- Gearbox body in a robot's neck, for the worm drive that nods its head. Datum: the nodding axis, along x; back is +y.
- Across: two flanged 8 x 22 x 7 bearings. Upright at y 28: a worm in two 12 x 21 x 5 bearings, seated from z -31 and 23.9. Its M3 set screw, at z -37.5, is driven from the back.
- Worm wheel: 43 mm across, with its clutch 23 mm long; it goes in from the front.
- Brackets: inner faces 40 mm apart, M4 at y ±12, z -34.
- Below: motor plate, M3 at (±15, 0), (±16, 37). Above: bearing cap, M3 at (±16, 19), (±16, 37).
- Angle sensor on the +x side: M3 at y, z (13, 13), (-13, -13). Stop pin: 5 mm across at y -18, z 18.
- Room: a 94 mm round upright sleeve, centred on the datum, below z -40; within 66 mm of the datum elsewhere.
- Torque: 4 N m.
- 1,000 a year.

Two crossing pairs of bearings must stay true to each other, so they belong in one body. A hollow 6063-T6 profile, sawn to 65 mm, brings the gear's chamber with it. Each pair of seats is then bored in line.

The chamber is 24 mm wide and 47 high, and runs from front to back. It clears the clutch by 0.5 mm on each side and the wheel by 1.5 mm or more. The side walls are 8 mm, enough for the 7 mm bearings.

At the wheel's 20 mm pitch radius, 4 N m pushes the worm along its axis with 200 N. A step under the lower bearing takes this downward; the cap takes it upward.

The floor is 21 mm thick, to hold the lower seat and the brackets' threads. Outside, the body is 40 x 65 x 74 mm. Its lower corners lie 45.6 mm from the sleeve's centre line, just inside its wall. A 5 mm hole at the back reaches the worm's set screw.

CAD program (build123d, mm):

```python
"""Pitch housing."""

import math
from build123d import *

X, Y, Z = Vector(1, 0, 0), Vector(0, 1, 0), Vector(0, 0, 1)
SIDES = (1, -1)
PITCH = {3: 0.5, 4: 0.7, 5: 0.8, 6: 1.0, 14: 1.0}  # coarse threads, and the clutch's fine one
TAP_DRILL = {3: 2.5, 4: 3.3, 5: 4.2, 6: 5.0}


def mirrored(*points):
    """Each point and its twin on the other side."""
    return [(side * p[0], *p[1:]) for p in points for side in SIDES]


MODULE = 1
WHEEL_TEETH = 40
PRESS = 0.01
WORM_D = 16
WORM_BEARING = (12, 21, 5)
PITCH_BEARING = (8, 22, 7)
WORM_Y = (WORM_D + MODULE * WHEEL_TEETH) / 2
WORM_SEATS = (-26, 23.9)
WORM_SET_Z = -37.5
GEARBOX_X, GEARBOX_Y, GEARBOX_Z, GEARBOX_WINDOW = 20, (-24, 41), (-45, 29), (24, 47, 4.5)  # about the pitch axis
GEARBOX_SIDE_SCREWS, GEARBOX_FOOT_SCREWS, GEARBOX_CAP_SCREWS = [(y, -34) for y in (12, -12)], mirrored((15, 0), (16, 37)), mirrored((16, 19), (16, 37))
STOP_BAR = (5, 80)
STOP_BAR_AT = (-18, 18)
SENSOR_SCREWS = [(13, 13), (-13, -13)]  # y and z about the pitch axis


def rod(start, way, d, length, draft=0.0):
    """A pin, boss or bore from start along way; with draft it widens as it goes."""
    plane, d_end = Plane(start, z_dir=way), d + 2 * length * math.tan(math.radians(draft))
    return Solid.make_cone(d / 2, d_end / 2, length, plane) if draft else Solid.make_cylinder(d / 2, length, plane)


def block(xs, ys, zs):
    """A box between two values on each axis."""
    return Solid.make_box(*(abs(b - a) for a, b in (xs, ys, zs)), Plane((min(xs), min(ys), min(zs))))


def join(*solids):
    add(list(solids), clean=False)


def cut(*solids):
    add(list(solids), mode=Mode.SUBTRACT, clean=False)


def across(y):
    """The upright plane at y, drawn as seen from the front; it extrudes toward the front."""
    return Plane.XZ.offset(-y)


def tapped(start, way, m, depth):
    """A blind thread with its drilled run-out."""
    start, run = Vector(start), depth + 3 * PITCH[m]
    point = Solid.make_cone(TAP_DRILL[m] / 2, 0, TAP_DRILL[m] / 2 * math.tan(math.radians(20)), Plane(start + way * run, z_dir=way))
    return rod(start, way, m, depth).fuse(rod(start, way, TAP_DRILL[m], run), point).clean()


PITCH_SEAT_D, WORM_SEAT_D = PITCH_BEARING[1] - PRESS, WORM_BEARING[1] - PRESS
WORM_FLOOR, WORM_CLEAR_D, WINDOW_MID, SET_ACCESS_D, GEARBOX_THREAD = WORM_SEATS[0] - WORM_BEARING[2], 17.5, -0.5, 5, {3: 7, 4: 9}

(y0, y1), (z0, z1) = GEARBOX_Y, GEARBOX_Z
with BuildPart() as housing:
    join(block((-GEARBOX_X, GEARBOX_X), GEARBOX_Y, GEARBOX_Z))
    with BuildSketch(across(y1)):
        with Locations((0, WINDOW_MID)):
            RectangleRounded(*GEARBOX_WINDOW)
    extrude(amount=y1 - y0, mode=Mode.SUBTRACT)
    cut(rod((-GEARBOX_X, 0, 0), X, PITCH_SEAT_D, 2 * GEARBOX_X), rod((-GEARBOX_X, *STOP_BAR_AT), X, STOP_BAR[0], 2 * GEARBOX_X))
    cut(rod((0, WORM_Y, WORM_FLOOR), Z, WORM_SEAT_D, z1 - WORM_FLOOR), rod((0, WORM_Y, z0), Z, WORM_CLEAR_D, WORM_FLOOR - z0))
    cut(rod((0, WORM_Y, WORM_SET_Z), Y, SET_ACCESS_D, y1 - WORM_Y))
    cut(*(tapped((x, y, z), way, 3, GEARBOX_THREAD[3]) for spots, z, way in ((GEARBOX_FOOT_SCREWS, z0, Z), (GEARBOX_CAP_SCREWS, z1, -Z)) for x, y in spots))
    cut(*(tapped((side * GEARBOX_X, y, z), X * -side, 4, GEARBOX_THREAD[4]) for y, z in GEARBOX_SIDE_SCREWS for side in SIDES))
    cut(*(rod((0, y, z), X, 3, GEARBOX_X) for y, z in SENSOR_SCREWS))  # M3
    mouths = [e for e in housing.edges().filter_by(GeomType.CIRCLE) if abs(e.radius - PITCH_SEAT_D / 2) < 0.01 and abs(e.arc_center.X) > GEARBOX_X - 0.1 or
              abs(e.radius - WORM_SEAT_D / 2) < 0.01 and e.arc_center.Z > z1 - 0.1]
    chamfer(mouths, 0.4)

result = housing.part
```
